The freezing cylinder of a soft-serve machine needs a flange and foot at its front end. Take the cylinder's axis and front face as datum. The cylinder is 100 mm outside and ends flush with the flange. A removable plastic head, 136 mm square, closes it. The head's O-ring groove runs from 52.5 to 56.5 mm radius and seals on the flange, and four M8 studs, 56 mm from the axis both ways, hold the head.

Pressure inside reaches 2 bar, and the beater's 42 N m may have to go down through this foot. The steel bed it stands on lies 84 mm below the axis and is 132 mm wide. Foam insulation of 79 mm radius butts against the flange from behind. It gets wet at every wash. Yearly need: 200.

Over the outside of the O-ring groove, 2 bar pushes with 0.2 × π/4 × 113² = 2,000 N, or 500 N a stud. An 8 mm plate gives each M8 stud a full diameter of thread, so the studs screw straight in and no nuts are buried in the foam.

It is laser-cut from 304, which stands washing and welds to cylinder and bed. The 100.2 mm bore leaves a flat ring 2.4 mm wide between its edge and the seal's groove, and the weld must not spread past that. The head's face lies on this ring too, so the weld is ground flush with the flange; a proud bead would hold the O-ring off it.

The plate is 170 mm wide and reaches 80 mm above the axis, so it covers the whole end of the foam. Its lower edge lies at 84 mm and stands on the bed. One flat piece is thus flange, foot and end cover.

The part in OpenSCAD (millimetres):

```openscad
// Front plate.

$fn = 192;

BARREL_D = 100;
END_PLATE_T = 8;
FREEZER_FOOT = -84;
STUDS = [for (x = [-56, 56], z = [-56, 56]) [x, z]];

plate_w = 170;
plate_top = 80;
corner_r = 3;
bore_d = BARREL_D + 0.2;
stud_hole_d = 8;

// A rectangle with round corners, from its low corner.
module panel(low, size, radius) {
    translate(low + [radius, radius])
        offset(r = radius)
            square(size - 2 * [radius, radius]);
}

// Drawn in x, z and extruded along y.
translate([0, END_PLATE_T, 0])
    rotate([90, 0, 0])
        linear_extrude(height = END_PLATE_T)
            difference() {
                panel([-plate_w / 2, FREEZER_FOOT], [plate_w, plate_top - FREEZER_FOOT], corner_r);
                circle(d = bore_d);
                for (p = STUDS)
                    translate(p)
                        circle(d = stud_hole_d);
            }
```
